A camera lens looks down through a hole in a dark cabinet's sheet roof. This plate lies on the roof round the lens and carries the ring that shuts out room light. Positions are from the lens axis and the top of the roof.

- Roof: 1.21 mm steel with a 38 mm opening. Under it lies a metal plate, 6.35 mm thick, with M3 threads at 30 mm ahead and behind, 35 mm left and right. The same screws should clamp all three layers.
- Lens: 29 mm across, ending 1 mm above the roof.
- Light ring: 60 mm across, lying on top, held by three M3 x 8 screws at 25 mm radius through its 3 mm flange.
- A foam ring, 38 mm across and 6.5 mm high, hangs from the light ring round the lens. It should not reach the roof's cut edge.
- A column face stands 39 mm behind the axis.
- No stray reflections; wiped with 70% ethanol.
- 300 a year.

Thin roof sheet can't hold a light ring flat or give its screws a thread. This plate does both: 77 x 88 x 9 mm of 6061 aluminium, milled in two set-ups and anodised black against reflections.

The thickness comes from the foam. The 38 mm bore takes the whole 6.5 mm ring and leaves 2.5 mm below it, so the foam stays off the roof's edge. It also gives the light ring's screws 5 mm of thread, in metal that is 4.5 mm wide between thread and bore.

Four M3 holes at 60 x 70 mm lead through the roof into the plate below, and so clamp the sheet between two stiff plates. A 16 mm screw leaves 16 - 9 - 1.2 = 5.8 mm for that thread. The heads are countersunk, so the top wipes clean.

Front to back the plate is 77 mm, which clears the column by 0.5 mm. The corners are bevelled by 6 mm.

CAD program (build123d, mm):

```python
"""Lens plate. The origin is on the lens axis in the plate's top face, 9 mm above the roof; x points ahead."""

from build123d import *

M3_CLEAR = 3.4
SUNK_D = 6.8
SIDES = (-1, 1)
LENS_PLATE, LENS_PLATE_CORNER, LENS_PLATE_PITCH, APERTURE = (77, 88, 9), 6, (60, 70), 38
COLLAR_SCREW_R = 25
HIGH = (Align.CENTER, Align.CENTER, Align.MAX)


def grid(wide, high):
    return [Pos(i * wide / 2, j * high / 2) for i in SIDES for j in SIDES]


COLLAR_HOLES = list(PolarLocations(COLLAR_SCREW_R, 3))


def holes(places, d, depth=12):
    with Locations(places):
        Hole(d / 2, depth)


with BuildPart() as plate:
    Box(*LENS_PLATE, align=HIGH)
    chamfer(plate.edges().filter_by(Axis.Z), LENS_PLATE_CORNER)
    Hole(APERTURE / 2)
    with Locations(grid(*LENS_PLATE_PITCH)):
        CounterSinkHole(M3_CLEAR / 2, SUNK_D / 2, counter_sink_angle=90)
    holes(COLLAR_HOLES, 3)

result = plate.part
```
